Behind the camera cage of a quadcopter, two posts hold the cage's tail above the main deck. Design the post.

- Deck top to underside of the cage's tail: 19 mm.
- Both neighbours have 3.2 mm holes on the post's axis. An M3 screw projects 5 mm up from the deck, and another 6 mm down from the cage.
- Each screw may be tightened to a pull of 1 kN.
- A soft collar, 4 mm high with a 5.3 mm bore, slides down the post to the deck and must grip it with 0.1 mm of squeeze a side.
- The assembler should not have to look which end is up.
- Weight matters; the post is outdoors and in view.
- Quantity: 4,000 a year.

A round post with a thread in each end is bar-lathe work. 7075-T6 keeps it light and gives strong M3 threads; anodising protects it outdoors.

The length is 19 mm. The diameter is 5.5, which gives the 5.3 collar its 0.1 squeeze a side. A 2.5 mm hole runs right through and is tapped M3 for 7 mm from each end, so neither the 5 mm nor the 6 mm screw reaches the end of its thread. Both ends are the same, with 0.2 chamfers that also lead the collar on.

Two grooves near each end, 0.6 wide, go down to 5 mm diameter. They make the weakest section: 1 mm of wall round the thread, or 12.6 mm². A pull of 1 kN gives 80 MPa there, far below the alloy's yield of about 500.

The part in CadQuery (millimetres):

```python
"""Short standoff."""

import cadquery as cq

SHORT_POST = 19
POST_D = 5.5
POST_THREAD, POST_GROOVES, POST_GROOVE_W, POST_GROOVE_D = 7, (1.4, 3), 0.6, 5
length = SHORT_POST

part = cq.Workplane("XY").circle(POST_D / 2).extrude(length).edges("%CIRCLE").chamfer(0.2)

grooves = (
    cq.Workplane("XY", origin=(0, 0, -POST_GROOVE_W / 2))
    .circle(POST_D)
    .circle(POST_GROOVE_D / 2)
    .extrude(POST_GROOVE_W)
)
for at in POST_GROOVES:
    for z in (at, length - at):
        part = part.cut(grooves.translate((0, 0, z)))

result = (
    part.faces(">Z")
    .workplane(origin=(0, 0, length))
    .cboreHole(2.5, 3, POST_THREAD)
    .faces("<Z")
    .workplane(origin=(0, 0, 0))
    .hole(3, POST_THREAD)
)
```
